Inside an artificial finger, a link makes the end joint bend in step with the middle one. It joins two 2.5 mm steel pins whose centres are 24.09 mm apart, and must turn freely on both. It runs in a slot 1.7 mm wide. When the finger is straight, its centre line passes 3.75 mm from the middle of a 3 mm joint pin, which it must clear. It pulls with 19 N in a normal grip and, for a moment, with about 300 N if the drive stalls against a jammed fingertip. Five are needed a year; the finger is used dry and indoors.

The slot allows little thickness, and 300 N must pass through it, so this is a job for steel. I use 1.2 mm stainless 304, which leaves 0.25 mm a side in the slot and needs no coating.

Each end is a 5 mm eye with a 2.55 mm bore. The eye is the weakest section: 300 N / ((5 − 2.55) × 1.2 mm²) = 102 MPa, about half the steel's yield strength.

The shank can't be as wide as the eyes. At 5 mm it would need 2.5 + 1.5 = 4.0 mm from the joint pin's middle, and there are 3.75. At 3 mm it clears the pin by 0.75 mm and bears 83 MPa.

The outline is flat, so it is cut by laser with no tool to pay for. The bores are drilled, since the link must turn smoothly on its pins and their distance sets the fingertip's angle.

The part in build123d (millimetres):

```python
"""Middle short link."""

from build123d import *

DIGITS = {
    "Thumb": ((-25, -29, 31), (-42.5, 48, -120), (58, 39, 26), ((21, 23), (25.5, 26), (25, 26), (21, 19))),
    "Index": ((-24.3, -87.5, 19), (0.5, 3, 10), (36, 23, 22), ((23, 20.5), (25, 20.5), (23, 19.5), (20, 17.5))),
    "Middle": ((-0.7, -91, 19), (2, 3, 0), (41, 26, 30), ((22.5, 20.5), (25, 20.5), (24, 19.5), (20.5, 17.5))),
    "Ring": ((20.3, -85, 19), (7.5, 3, -4), (39, 25, 30), ((20.5, 20.5), (24, 20.5), (24, 19.5), (20.5, 17.5))),
    "Little": ((41.8, -79, 19), (10.5, 3, -6), (32, 21, 28), ((22, 20), (23.5, 20), (21.5, 19), (18, 16.5)))}
FINGER = {"range": 90, "pose": 0, "hinges": (8, 7, 7), "reliefs": (46, 47, 43), "heel": 11.5, "lever": 7.5, "groove": -2.6, "anchor": (10.5, -45),
          "cranks": ((4.8, 6, 4.2, 65), (4.5, 10, 4.7, 65))}
THUMB = {"range": 60, "pose": 0.2, "hinges": (9, 9, 9), "reliefs": (31, 34, 47), "heel": 13.5, "lever": 9, "groove": 2.6, "anchor": (11.5, 35),
         "cranks": ((6.3, 7, 4.2, 77), (6.5, 11, 4.2, 74))}
LINK_THICK = 1.2
LINK_EYE = 5
LINK_WIDTH = 3
LINK_BORE = 2.55


def kind(digit):
    return THUMB if digit == "Thumb" else FINGER


def polar(radius, angle):
    """A point of a digit's middle plane, so many degrees from its length toward its pad."""
    return Vector(0, radius, 0).rotate(Axis.X, angle)


def crank_pins(digit, k):
    """The pins of link k: in the fork of joint k, and in the tongue of the next joint."""
    fork, back, tongue, pad = kind(digit)["cranks"][k]
    return polar(fork, -back), polar(tongue, pad)


def link_length(digit, k):
    fork, tongue = crank_pins(digit, k)
    return (polar(DIGITS[digit][2][k], 0) + tongue - fork).length


digit = "Middle"
k = 1

length = link_length(digit, k)
with BuildPart() as link:
    with BuildSketch():
        Rectangle(length, LINK_WIDTH, align=(Align.MIN, Align.CENTER))
        with Locations((0, 0), (length, 0)):
            Circle(LINK_EYE / 2)
            Circle(LINK_BORE / 2, mode=Mode.SUBTRACT)
    extrude(amount=LINK_THICK)

result = link.part
```
